The body of a 5 kg lunar rover carries everything else. Four a year. Datum: centre of the underside with the front plate on, front toward -y, mm.
- Drives: axes along x at y ±85, z 35, fitted from outside and reaching 98.5 inward. Spigot 28; flanges 44 across, 5.5 thick, under the side face; four M3 on a 34 circle. Each leg brings 100 N up to 33.5 outside the wall.
- Lander: release socket at the centre, body 14, flange 34, pulling 2.2 kN; 14 mm cone seats at (±50, ±85); 14 mm pads for its push-off springs at (-50, -36), (32, -85), (50, 44) and (-30, 85); 12 mm separation switches at (±25, 108); 12 mm umbilical at (-68, 106), its flat toward the rear.
- Inside: battery screws at (±50, ±16), board posts at x ±6 and ±86, y ±44.
- Front plate 199 × 60 × 3, its face at y -134.5. Lid 200 × 270, with M3 at x ±95, y ±40 and ±120.
- Rear: 12 mm service socket at z 34.5, antennas at x ±36.
- M3 blanket screws outside.

Vacuum; -160 °C in shade.

One block has to hold four drive axes and four cone seats true to each other, so the tub is milled from a 6061-T6 billet. The cavity takes away most of the block, and the stress that this frees bends what is left. So the cavity and the pockets are roughed first, with 1 mm left on, and the block is unclamped to settle; the drive seats and cone seats are finished last.

The width of 199 leaves 2 mm between drives that each reach 98.5 inward. Behind each drive the wall thickens from 7.5 to 15.5 mm. After the 5.5 mm recess, 10 mm remain for 7.5 mm deep M3 threads.

The floor is 8 mm thick and pocketed to a 2.5 mm skin. Its 8 mm ribs run along x 0 and ±50 and y 0, ±44 and ±85, so they pass through the cone seats, battery screws and board posts. A solid island of 21 mm radius takes the release socket's pull. Side and rear walls are pocketed to 2.5 mm from outside.

The cavity runs out through the front, which gives the cutter a free side. Its tightest upright corners have a 7 mm radius, for a stout cutter.

The part in FreeCAD (millimetres):

```python
"""Tub."""

import math
import FreeCAD as App
import Part
from FreeCAD import Vector

BODY_W, BODY_L = 199, 269  # under the blankets
TUB_H, LID_H = 60, 9
SIDE, END = BODY_W / 2, BODY_L / 2
WALL, FRONT_T, FLOOR = 7.5, 3, 8
WEB = 2.5
FLOOR_RIB = 8
CAVITY_R = 9
POCKET_R = 7
RIB_X, STACK_Y = 50, 44  # floor ribs under the batteries and under the boards' standoffs
WALL_POCKET_Y, WALL_POCKET_Z = (16, 58), (10, 48)
REAR_POCKET_X, REAR_POCKET_H = [(-90, -61), (-57, -16), (-12, 12), (16, 57), (61, 90)], 24
SCREW_X = 95  # screws and dowels in the edges of the side walls
LID_SCREWS = [(s * SCREW_X, y) for s in (-1, 1) for y in (-120, -40, 40, 120)]
LID_DOWELS = [(-SCREW_X, 26), (SCREW_X, -26)]
FRONT_SCREWS = [(s * x, z) for s in (-1, 1) for x, z in ((SCREW_X, 12), (SCREW_X, 46), (RIB_X, 4.5))]  # x, z
FRONT_DOWELS = [(-SCREW_X, 30), (SCREW_X, 30)]
DOWEL_SEAT = 5
DOWEL_PRESS = 2.98
MID_Z = (TUB_H + LID_H) / 2
STUD_ROWS = (MID_Z - 16.5, MID_Z + 16.5)
END_STUDS = [(i * 70, z) for i in (-1, 0, 1) for z in STUD_ROWS]
SIDE_STUDS = [(i * 107, z) for i in (-1, 0, 1) for z in STUD_ROWS]
AXLE_Y, AXLE_Z = 85, 35
FLANGE_PCD = 34
SPIGOT_D = 28
HOUSING_T, MOUNT_T, RECESS_D = 3, 2.5, 44.4  # the two flanges lie in a recess under the blanket
RECESS = HOUSING_T + MOUNT_T
FLANGE_HOLES = [(FLANGE_PCD / 2 * math.cos(math.radians(a)), FLANGE_PCD / 2 * math.sin(math.radians(a))) for a in range(45, 360, 90)]
FLANGE_PIN, PIN_SEAT = (0, -FLANGE_PCD / 2), 3  # the dowel that clocks both flanges
PAD_X, PAD_W, PAD_TOP = 84, 46, 50  # the wall's pad behind each drive
PACK_SCREW_Y = 16
PCB_T = 1.6
STACK_X = 46
STACK_HOLES = (80, 2 * STACK_Y)
STACK_POST = 30
UPPER_POST = 8
DRIVER_Y = 61
DRIVER_HOLES = [(-RIB_X, 8), (0, -8), (RIB_X, 8)]
SENSOR_X = 79
SENSOR_HOLES = [(-19, 9), (19, 9)]
STACK_Z = FLOOR + STACK_POST
UPPER_Z = STACK_Z + PCB_T + UPPER_POST
AI_H = 8
SPREADER = (48, 34)
STRAP_X, STRAP_W, STRAP_R = (STACK_X - SPREADER[0] / 2, 98), SPREADER[1], 4
STRAP_SCREWS, STRAP_PLAY = [(SCREW_X, -9), (SCREW_X, 9)], 0.4  # its foot lies in a notch of the rim
STRAP_Z = UPPER_Z + AI_H
SOCKET_D = 14
SOCKET_FLANGE = 34
SOCKET_T = 3
SOCKET_SCREWS = [(12.5, 0), (0, 12.5), (-12.5, 0), (0, -12.5)]
ISLAND_R = 21
SEATS = [(i * RIB_X, j * AXLE_Y) for i in (-1, 1) for j in (-1, 1)]
SEAT_D = 14
SEAT_DEPTH = 2
PUSHER_D = 14
PUSHER_SEAT = 1
PUSHERS = [(-RIB_X, -36), (32, -AXLE_Y), (RIB_X, STACK_Y), (-30, AXLE_Y)]  # the lander's four springs stand unevenly, round the centre of mass
SWITCHES = [(-25, 108), (25, 108)]
UMBILICAL = (-68, 106)
PANEL_HOLE = 12.2
UMBILICAL_FLAT, UMBILICAL_PLAY, UMBILICAL_R = 5, 0.1, 1.5  # a flat toward the rear, in a D hole, clocks the contacts to the lander's pins within 4 degrees
FLOOR_STUDS = [*((s * SCREW_X, y) for s in (-1, 1) for y in (-100, 0, 100)), (0, -125), (0, 125)]  # their button heads stay under the cone seats' faces
ANTENNA_X = 36
COAX_HOLE = 5
ANTENNA_SCREWS = [(s * ANTENNA_X, z) for s in (-1, 1) for z in STUD_ROWS]
VENT = (sum(REAR_POCKET_X[-1]) / 2, MID_Z)
SADDLES = [(x, 102) for x in (-RIB_X, 0, RIB_X)]
PITCH = {2: 0.4, 3: 0.5, 4: 0.7, 6: 1}
THREAD_DEPTH = 8
STUD_DEPTH, SENSOR_DEPTH = 5.5, 5.5
PAD_STUDS = [(y, z) for y, z in SIDE_STUDS if y and z < PAD_TOP]  # their threads end blind in the drives' pads
WALL_STUDS, WALL_THREAD = [p for p in SIDE_STUDS if p not in PAD_STUDS], WALL + 1  # the other side studs' threads go through the wall
BREAK = 0.3  # lead-in chamfers
UNDERSIDE = App.Placement(Vector(0, 0, 0), App.Rotation(0, 0, 180))
FRONT_FACE = App.Placement(Vector(0, FRONT_T - END, 0), App.Rotation(0, 0, 90))
REAR_FACE = App.Placement(Vector(0, END, 0), App.Rotation(180, 0, 90))
SIDE_FACES = [App.Placement(Vector(s * SIDE, 0, 0), App.Rotation(s * 90, 0, 90)) for s in (-1, 1)]
DRIVE_SEATS = [face * App.Placement(Vector(s * y, AXLE_Z, 0), App.Rotation()) for y in (-AXLE_Y, AXLE_Y) for s, face in zip((-1, 1), SIDE_FACES)]
SENSOR_SEATS = [App.Placement(Vector(s * SENSOR_X, y, PAD_TOP), App.Rotation(-90 * s, 0, 0)) for y in (-AXLE_Y, AXLE_Y) for s in (-1, 1)]


def corners(size, x=0, y=0):
    return [(x + i * size[0] / 2, y + j * size[1] / 2) for i in (-1, 1) for j in (-1, 1)]


def level(z):
    return App.Placement(Vector(0, 0, z), App.Rotation())


def on(faces, points):
    """The places of the points on each face."""
    faces = faces if isinstance(faces, list) else [faces]
    return [face * App.Placement(Vector(*p), App.Rotation()) for face in faces for p in points]


def under(points):
    return on(UNDERSIDE, [(x, -y) for x, y in points])


STACK_POSTS = [p for s in (-1, 1) for p in corners(STACK_HOLES, s * STACK_X)]
DRIVER_POSTS = [(x, s * (DRIVER_Y - y)) for s in (-1, 1) for x, y in DRIVER_HOLES]
PACK_SCREWS = corners((2 * RIB_X, 2 * PACK_SCREW_Y))
FLOOR_THREADS = STACK_POSTS + SADDLES + DRIVER_POSTS + PACK_SCREWS + PUSHERS + SEATS + SOCKET_SCREWS + [p for p in FLOOR_STUDS if not p[0]]


def bore(places, d, depth, lead=0):
    tools = [Part.makeCylinder(d / 2, depth, Vector(0, 0, -depth))]
    if lead:
        tools.append(Part.makeCone(d / 2, d / 2 + lead, lead, Vector(0, 0, -lead)))
    return [tool.transformed(place.toMatrix()) for place in places for tool in tools]


def tapped(places, d, depth):
    """A thread, and its drill hole three pitches deeper."""
    return bore(places, d, depth) + bore(places, d - PITCH[d], depth + 3 * PITCH[d])


def uprights(block):
    return [e for e in block.Edges if e.BoundBox.ZLength > 0.1]


def cavity(pads, z0, z1):
    """The room in the tub, open to the front."""
    room = Part.makeBox(BODY_W - 2 * WALL, BODY_L - WALL, z1 - z0, Vector(WALL - SIDE, -END, z0))
    if pads:
        pad_t = SIDE - PAD_X
        room = room.cut([
            Part.makeBox(pad_t, PAD_W, z1 - z0, Vector(x - pad_t / 2, y - PAD_W / 2, z0))
            for x, y in corners((PAD_X + SIDE, 2 * AXLE_Y))
        ])
        room = room.makeChamfer(0.8, [e for e in uprights(room) if abs(abs(e.CenterOfMass.x) - PAD_X) < 0.01])
        room = room.makeFillet(POCKET_R, [
            e for e in uprights(room)
            if abs(e.CenterOfMass.x) > SIDE - WALL - 0.01 and abs(e.CenterOfMass.y) < END - WALL - 1
        ])
    return room.makeFillet(CAVITY_R, [e for e in uprights(room) if e.CenterOfMass.y > END - WALL - 0.01])


def panes(spans, radius, z0, z1):
    """Pockets with round corners, each given by its x and its y limits."""
    pockets = []
    for (x0, x1), (y0, y1) in spans:
        block = Part.makeBox(abs(x1 - x0), abs(y1 - y0), z1 - z0, Vector(min(x0, x1), min(y0, y1), z0))
        pockets.append(block.makeFillet(radius, uprights(block)))
    return pockets


def floor_pockets():
    half = FLOOR_RIB / 2
    rows = [(half, STACK_Y - half), (STACK_Y + half, AXLE_Y - half), (AXLE_Y + half, END - WALL - half)]
    island = Part.makeCylinder(ISLAND_R, FLOOR)
    pockets = []
    for row, (y0, y1) in enumerate(rows):
        for x0, x1 in ((half, RIB_X - half), (RIB_X + half, (PAD_X if row else SIDE - WALL) - half / 2)):
            for x, y in corners((x0 + x1, y0 + y1)):
                corner = Vector(x - (x1 - x0) / 2, y - (y1 - y0) / 2, WEB)
                block = Part.makeBox(x1 - x0, y1 - y0, FLOOR - WEB, corner).cut(island)
                pockets.append(block.makeFillet(POCKET_R, uprights(block)))
    return pockets


def side_pockets():
    return panes([([s * y for y in WALL_POCKET_Y], WALL_POCKET_Z) for s in (-1, 1)], POCKET_R, WEB - WALL, 0)


def rear_pockets():
    return panes([(span, (MID_Z - REAR_POCKET_H / 2, MID_Z + REAR_POCKET_H / 2)) for span in REAR_POCKET_X], POCKET_R, WEB - WALL, 0)


def strap_notch(play):
    return panes([((STRAP_X[0] - play, STRAP_X[1] + play), (-STRAP_W / 2 - play, STRAP_W / 2 + play))], STRAP_R + play, STRAP_Z, TUB_H)


def umbilical_hole():
    r, flat = PANEL_HOLE / 2, UMBILICAL_FLAT + UMBILICAL_PLAY
    # centre of the round between the flat and the circle
    cy = flat - UMBILICAL_R
    cx = math.sqrt((r - UMBILICAL_R) ** 2 - cy ** 2)
    a = math.atan2(cy, cx)
    b = (a + math.pi / 2) / 2
    top = (cx, flat)
    mid = (cx + UMBILICAL_R * math.cos(b), cy + UMBILICAL_R * math.sin(b))
    low = (r * math.cos(a), r * math.sin(a))
    right = [Vector(x, y, 0) for x, y in (top, mid, low)]
    left = [Vector(-x, y, 0) for x, y in (low, mid, top)]
    outline = Part.Wire([
        Part.LineSegment(left[2], right[0]).toShape(),
        Part.Arc(*right).toShape(),
        Part.Arc(right[2], Vector(0, -r, 0), left[0]).toShape(),
        Part.Arc(*left).toShape(),
    ])
    return Part.Face(outline).extrude(Vector(0, 0, WEB)).translated(Vector(*UMBILICAL))


tub = Part.makeBox(BODY_W, BODY_L - FRONT_T, TUB_H, Vector(-SIDE, FRONT_T - END, 0))
tub = tub.cut(cavity(False, PAD_TOP, TUB_H))
tub = tub.cut(cavity(True, FLOOR, PAD_TOP))
tub = tub.cut(floor_pockets())
for face, pockets in (*((face, side_pockets()) for face in SIDE_FACES), (REAR_FACE, rear_pockets())):
    tub = tub.cut([pocket.transformed(face.toMatrix()) for pocket in pockets])
# drive seats
tub = tub.cut(bore(DRIVE_SEATS, RECESS_D, RECESS, BREAK))
seats = on(DRIVE_SEATS, [(0, 0, -RECESS)])
tub = tub.cut(bore(seats, SPIGOT_D, SIDE - PAD_X, BREAK))
tub = tub.cut(tapped(on(seats, FLANGE_HOLES), 3, THREAD_DEPTH - 0.5))
tub = tub.cut(bore(on(seats, [FLANGE_PIN]), DOWEL_PRESS, PIN_SEAT + 1))
tub = tub.cut(tapped(on(SENSOR_SEATS, SENSOR_HOLES), 2, SENSOR_DEPTH))
# floor
tub = tub.cut(bore([level(FLOOR)], SOCKET_FLANGE + 0.4, SOCKET_T))
tub = tub.cut(bore(under([(0, 0)]), SOCKET_D, FLOOR))
tub = tub.cut(bore(under(PUSHERS), PUSHER_D + 0.1, PUSHER_SEAT))
tub = tub.cut(bore(under(SEATS), SEAT_D, SEAT_DEPTH, BREAK))
tub = tub.cut(bore(under(SWITCHES), PANEL_HOLE, FLOOR))
tub = tub.cut(umbilical_hole())
tub = tub.cut(bore(under(FLOOR_THREADS), 3, FLOOR))
tub = tub.cut(tapped(under([p for p in FLOOR_STUDS if p[0]]), 3, STUD_DEPTH))
# walls
tub = tub.cut(tapped(on(SIDE_FACES, PAD_STUDS), 3, STUD_DEPTH))
tub = tub.cut(tapped(on(SIDE_FACES, WALL_STUDS), 3, WALL_THREAD))
tub = tub.cut(bore(on(REAR_FACE, END_STUDS + ANTENNA_SCREWS), 3, WALL))
tub = tub.cut(strap_notch(STRAP_PLAY))
tub = tub.cut(tapped(on(level(STRAP_Z), STRAP_SCREWS), 3, THREAD_DEPTH))
tub = tub.cut(bore(on(REAR_FACE, [(0, MID_Z), VENT]), PANEL_HOLE, WALL))
tub = tub.cut(bore(on(REAR_FACE, [(-ANTENNA_X, MID_Z), (ANTENNA_X, MID_Z)]), COAX_HOLE, WALL))
tub = tub.cut(tapped(on(level(TUB_H), LID_SCREWS) + on(FRONT_FACE, FRONT_SCREWS), 3, THREAD_DEPTH))
tub = tub.cut(bore(on(level(TUB_H), LID_DOWELS) + on(FRONT_FACE, FRONT_DOWELS), DOWEL_PRESS, DOWEL_SEAT + 1))

result = tub.removeSplitter()
Part.show(result)
```
